- Closes a connector box on a robot's base and carries its power and air connections.
- Datum: the box's centre, x across, y up. The box is 184 × 190 mm with 12 mm corners.
- Four M8 screws at x = ±79, y = ±82. Steel sleeves round them limit the squeeze of a foam gasket on the rim.
- Power socket at the centre: a body of 110 × 58 mm passes through; four M5 screws at ±66, ±25.
- Two air unions with M14 threads at ±25, −58, each clamped by a nut behind.
- M6 earth stud at 40, 60. Lid, socket and stud must be in electrical contact.
- Loads: plugging and unplugging by hand.
- IP65, with scale and spray.
- 300 a year.

Everything here is a flat panel with holes, so I cut it by laser from 5 mm aluminium 5052-H32. It needs no bend and no tool of its own.

The outline follows the box. The window is 112 × 60 mm with 3 mm corners, which leaves 1 mm round the socket's body. The other holes are 9 mm for M8, 5.5 for M5, 6.6 for the earth stud and 14.5 for the air unions. Between the window and the air holes about 21 mm of plate remain, enough for the unions' nuts.

The lid is tumbled to take the edges off, then powder coated. The gasket face and the earth points are masked: the foam seals on smooth metal, and the earth connections bear on bare aluminium.

The part in build123d (millimetres):

```python
"""Motor box lid."""

from build123d import *

CLEAR = {3: 3.4, 4: 4.5, 5: 5.5, 6: 6.6, 8: 9, 10: 11, 12: 13.5, 16: 17.5, 20: 22, 24: 25}  # ISO 273


def corners(w, h):
    return [(i * w / 2, j * h / 2) for i in (-1, 1) for j in (-1, 1)]


AIR_THREAD = 14
BOX_W = 184
BOX_H = 190
BOX_SCREWS, BOX_RADII = corners(BOX_W - 26, BOX_H - 26), (12, 6)
LID_T = 5
POWER_WINDOW, POWER_SCREWS = (112, 60), corners(132, 50)
AIR_INLETS = [(-25, -58), (25, -58)]
EARTH_STUD = (40, 60)


def lid_outline():
    with BuildSketch() as outline:
        RectangleRounded(BOX_W, BOX_H, BOX_RADII[0])
        with Locations(*BOX_SCREWS):
            Circle(CLEAR[8] / 2, mode=Mode.SUBTRACT)
    return outline.sketch


with BuildPart() as lid:
    extrude(lid_outline(), LID_T)
    with BuildSketch():
        RectangleRounded(*POWER_WINDOW, 3)
        with Locations(*AIR_INLETS):
            Circle(AIR_THREAD / 2 + 0.25)
        with Locations(*POWER_SCREWS):
            Circle(CLEAR[5] / 2)
        with Locations(EARTH_STUD):
            Circle(CLEAR[6] / 2)
    extrude(amount=LID_T, mode=Mode.SUBTRACT)

result = lid.part
```
